A hose retraction unit on a robot's forearm needs a common base for its slide. Along the slide's middle line, from the rear end block at 0, the other end block is at 960 mm, and three supporting cross bars are at 440, 650 and 772 mm, the first reaching back to 382 mm. Blocks and bars all have M8 threads 42 mm either side of the line. A hose guide ring stands at 930 mm, 200 mm to one side, on two M8 threads 60 mm apart across the slide. The slide's 116 mm wide carriage passes 12 mm above the base. Two stiffening rails will be welded along the long edges. The rear block loads the free tail with about 420 N, up or down. Plan on 2,000 a year.

Everything this base joins lies in one plane, so it is a flat plate: 10 mm S235, 996 mm long and 120 mm wide. That is 2 mm wider than the carriage on each side, so rails on the edges clear it.

The guide ring stands well outside the strip. A tongue, 48 mm wide at its tip, reaches out to it near the front. Cutting it in one piece with the bed keeps ring and slide in line without another joint, and large radii ease it into the strip.

Twelve 9 mm holes take M8 screws from above or below. Heads 8 mm high stay 4 mm under the carriage. Pressed down, the tail stands about 380 mm behind its support, where 420 N gives 160 N·m over 2,000 mm³, or 80 MPa. Lifted, it hangs on the first bar's screws, 440 mm away, where 185 N·m over the 1,700 mm³ that two holes leave gives 109 MPa. Strength is enough; stiffness is left to the rails, which S235 lets us weld on. The outline is laser-cut and the holes drilled.

CAD program (FreeCAD, mm):

```python
"""Slide bed.

x runs forward along the slide: the rear end block is at x = -240, and the slide's middle line at y = 182. The end blocks stand on the top face, z = 10.
"""

import math
import FreeCAD as App
import Part
from FreeCAD import Vector

CLEAR = {3: 3.4, 4: 4.5, 5: 5.5, 6: 6.6, 8: 9, 10: 11, 12: 13.5, 16: 17.5, 20: 22}  # ISO 273, medium
FOREARM_PADS = (410, 785)
BAR_T = 10
SLIDE_Y = 182
SLIDE_ENDS = (-240, 720)
BLOCK_HALF = 58
GUIDE_Y = 42
BED_HALF = BLOCK_HALF + 2
CLAMP_HOLES = 30
FIXED_RING = (532, 384)
GUIDE_RING = (690, -18)


def outline(points):
    """A polygon; a third number rounds that corner."""
    corners = [Vector(p[0], p[1], 0) for p in points]
    arcs, ends = [], []
    for i, p in enumerate(points):
        corner = corners[i]
        if len(p) < 3:
            arcs.append(None)
            ends.append((corner, corner))
            continue
        radius = p[2]
        back = (corners[i - 1] - corner).normalize()
        ahead = (corners[(i + 1) % len(corners)] - corner).normalize()
        half = back.getAngle(ahead) / 2
        reach = radius / math.tan(half)
        start, end = corner + back * reach, corner + ahead * reach
        middle = corner + (back + ahead).normalize() * (radius / math.sin(half) - radius)
        arcs.append(Part.Arc(start, middle, end).toShape())
        ends.append((start, end))
    edges = []
    for i, arc in enumerate(arcs):
        if arc:
            edges.append(arc)
        edges.append(Part.LineSegment(ends[i][1], ends[(i + 1) % len(ends)][0]).toShape())
    return Part.Face(Part.Wire(edges))


CROSS_BARS = {"Rear": (200, -62, 250), "Middle": (FOREARM_PADS[0], -50, 634), "Front": (FIXED_RING[0], 122, 584)}  # x, from y, to y
RING_HOLES = [[(x, y + side) for side in (-CLAMP_HOLES, CLAMP_HOLES)] for x, y in (FIXED_RING, GUIDE_RING)]
BED_BACK, BED_FRONT = SLIDE_ENDS[0] - 18, SLIDE_ENDS[1] + 18


def under_rods(*levels):
    return [(x, SLIDE_Y + side) for x in levels for side in (-GUIDE_Y, GUIDE_Y)]


def flat_bar(points, *holes, t=BAR_T):
    """Cut plate; holes are (diameter, centres), and a diameter of 8 is an M8 thread."""
    bar = outline(points).extrude(Vector(0, 0, t))
    for d, centres in holes:
        bar = bar.cut([Part.makeCylinder(d / 2, t, Vector(x, y, 0)) for x, y in centres])
    return bar


(x, y), near, far = GUIDE_RING, SLIDE_Y - BED_HALF, SLIDE_Y + BED_HALF
points = [(BED_BACK, near, 8), (x - 24, near, 20), (x - 24, y - 48, 8), (x + 24, y - 48, 8), (BED_FRONT, near, 40), (BED_FRONT, far, 8), (BED_BACK, far, 8)]

result = flat_bar(points, (CLEAR[8], under_rods(*SLIDE_ENDS, *(bar[0] for bar in CROSS_BARS.values())) + RING_HOLES[1]))
Part.show(result)
```
